This bar guides the plate transport of a benchtop washer from side to side. Plastic bushes of 8 mm bore run on it, and on one of the two bars snap guides of 8.05 mm bore as well; together they need a clean round surface from 146 mm right to 136 mm left of the middle. It rests on two posts, 8 mm across and 332 mm apart, whose tops lie 3 mm below its axis, with an M4 screw down through the bar and each post and a 9 mm washer under its head.

The housing leaves 348 mm for its length. A hand on the plate loads the bar with 7.4 N at mid-span, where more than 0.3 mm of sag would upset the plate's level. One of the two bars lies in the open, where buffer drips on it. Two go into each of 400 machines a year, and the bushes are threaded on from one end.

Sag settles the section. A bar of 7.95 mm has a second moment of 196 mm⁴, so 7.4 N at the middle of 332 mm bends it by 0.15 mm, half of what is allowed. That diameter leaves the 8 mm bushes 0.05 mm of play.

I use stainless 303 bright bar, faced and chamfered 0.5 mm at both ends and then ground centreless, because the bushes need a smooth, even surface. Passivation helps it against buffer.

A round bar would rock on its posts. So each end gets two flats, 6 mm across and 10 mm long, with a 4.2 mm hole through them for the screw. The flats begin 161 mm from the middle, well outside the running surface. Nothing stands above the round, so the bushes slide on over either end. At 346 mm the bar fits the housing.

The model, in build123d:

```python
"""Rail. Its length runs along z, with its middle at the origin; y points up in the washer."""

from build123d import *

RAIL_D, RAIL_L, RAIL_SCREW_Y, RAIL_FLATS, RAIL_FLAT_L = 7.95, 346, 166, 6, 10
RAIL_CHAMFER = 0.5
RAIL_HOLE = 4.2
LEFT = (-90, 0, 0)
UNDER = (Align.CENTER, Align.CENTER, Align.MAX)
CUT = Mode.SUBTRACT


def hole(d, depth, lead_in=0):
    """A hole down from each current location."""
    Cylinder(d / 2, depth, align=UNDER, mode=CUT)
    if lead_in:
        Cone(d / 2, d / 2 + lead_in, lead_in, align=UNDER, mode=CUT)


def span(x, y, z, mode=Mode.ADD):
    """A block between the given ends on each axis."""
    with Locations((sum(x) / 2, sum(y) / 2, sum(z) / 2)):
        Box(abs(x[1] - x[0]), abs(y[1] - y[0]), abs(z[1] - z[0]), mode=mode)


def turned(*profile):
    """A solid of revolution about z from (radius, z) corners."""
    with BuildPart() as body:
        with BuildSketch(Plane.XZ):
            Polygon(*profile, align=None)
        revolve(axis=Axis.Z)
    return body.part


r, end, c = RAIL_D / 2, RAIL_L / 2, RAIL_CHAMFER
with BuildPart() as rail:
    add(turned((0, -end), (r - c, -end), (r, c - end), (r, end - c), (r - c, end), (0, end)))
    for way in (-1, 1):
        for side in (-1, 1):
            span((-r, r), (side * RAIL_FLATS / 2, side * r), (way * RAIL_SCREW_Y - RAIL_FLAT_L / 2, way * RAIL_SCREW_Y + RAIL_FLAT_L / 2), CUT)
        with Locations(Location((0, r, way * RAIL_SCREW_Y), LEFT)):
            hole(RAIL_HOLE, RAIL_D)

result = rail.part
```
